A light float trails behind a concrete screed and closes the surface; two of these arms tow it. Each arm hinges on a 16 mm pin, the datum, between lugs 45 mm apart; one arm has a 2 mm thrust washer on each side, and the other floats. The float's middle is 980 mm behind the pin, and its top is 67 mm below it. Two plates that stand up from the float, with 40 mm between them, are welded to the arm's sides; they reach from 30 mm behind the float's middle to 90 mm ahead of it. The arm swings from level to 10° upward. When level it rests on a rubber buffer 150 mm behind the pin and 20 mm below it, and then holds up about 3 kg at the float. A plate lies 35 mm below the pin. Slurry gets everywhere. We need 100 a year.

Both ends ask for the same width: 40 mm fits between the float's plates, and with two 2 mm washers it leaves 1 mm in the 45 mm gap. A 40 mm square tube with a 3 mm wall, sawn from 6063 stock, is therefore the whole arm. Its underside is 20 mm below the pin, level with the buffer.

It is 1,035 mm long. It runs 35 mm past the float's middle, which gives the plates a full length of weld, and 20 mm past the pin. The corner at that end swings on a radius of 28 mm and clears the plate 35 mm below.

Held up on its buffer, the arm bends with about 30 N × 830 mm = 25 N·m, only 5 MPa. The section is sized by its fits, and rough handling has plenty in reserve. The single cross hole takes the pin directly.

The part in CadQuery (millimetres):

```python
"""Float arm. Its origin is on its pin."""

import cadquery as cq

PIN_D = 16
PROFILE_R = 1
FLOAT_X = -3005
FLOAT_ARM = 40
FLOAT_ARM_WALL = 3
FLOAT_PIVOT = (-2025, 267)


def hollow(width, height, wall, radius, start, length):
    """A box tube along x."""
    plane = cq.Workplane("YZ", origin=(start, 0, 0))
    bore = plane.rect(width - 2 * wall, height - 2 * wall).extrude(length)
    return plane.rect(width, height).extrude(length).edges("|X").fillet(radius).cut(bore)


FLOAT_ARM_X = (FLOAT_X - 35 - FLOAT_PIVOT[0], 20)

pin_hole = cq.Workplane("XZ").circle(PIN_D / 2).extrude(FLOAT_ARM, both=True)

result = hollow(
    FLOAT_ARM, FLOAT_ARM, FLOAT_ARM_WALL, PROFILE_R, FLOAT_ARM_X[0], FLOAT_ARM_X[1] - FLOAT_ARM_X[0]
).cut(pin_hole)
```
